- A plastic water tank lies flat in a robot while it is on the ground. On the wall the robot hangs upright, and the tank then rests on its end. This part carries it there.
- The gap between the tank's end and the hull's end wall is 25 mm. Both faces are parallel, and flat but for two rubber flanges that stand 2 mm proud of the wall.
- The tank's end is flat over 288 mm of its width and 61 mm of its height; beyond that its edges are rounded. With the robot on the ground, the middles of the two flanges lie 35 mm above the lower edge of this flat. The flanges are 25 mm across, and a thin lead runs through the gap to each.
- Full, the tank weighs about 10.5 kg. It is rotationally moulded, with 3.5 mm walls that vary a little in shape.
- The tank is lowered in past this part, which is already in place.
- Damp, with vibration from pumps and brushes.
- Needed: 150 a year.

The pad has to spread 103 N over a thin plastic wall whose shape varies. A rigid block would bear on its high spots; foam follows them and damps the vibration as well.

I cut a plain block of 240 × 26 mm from 25 mm sheet, so the sheet's thickness fills the gap and nothing has to be trimmed. The bearing area is 6,240 mm², which gives 103 / 6,240 = 17 kPa. A firm closed-cell foam carries that without collapsing, and doesn't soak up water.

The length stays 24 mm inside the tank's flat at each end, clear of the rounded edges. The pad is glued to the end wall, with its lower edge level with that of the flat, so it stays put while the tank is lowered past it. Its upper edge laps the flanges by 26 − (35 − 12.5) = 3.5 mm; the foam gives way to them by 2 mm there, and the leads pass clear above it. The corners have a radius of 3 mm. A block like this needs only a simple cutting die.

CAD program (CadQuery, mm):

```python
"""Tank pad. Bears the tank's weight when the robot hangs on the wall."""

import cadquery as cq

SHEET = 2
HULL_Y = 476
TANK_Y = (-449, -166)

result = (
    cq.Workplane("XY")
    .box(240, 26, HULL_Y - SHEET + TANK_Y[0], centered=(True, True, False))
    .edges("|Z")
    .fillet(3)
)
```
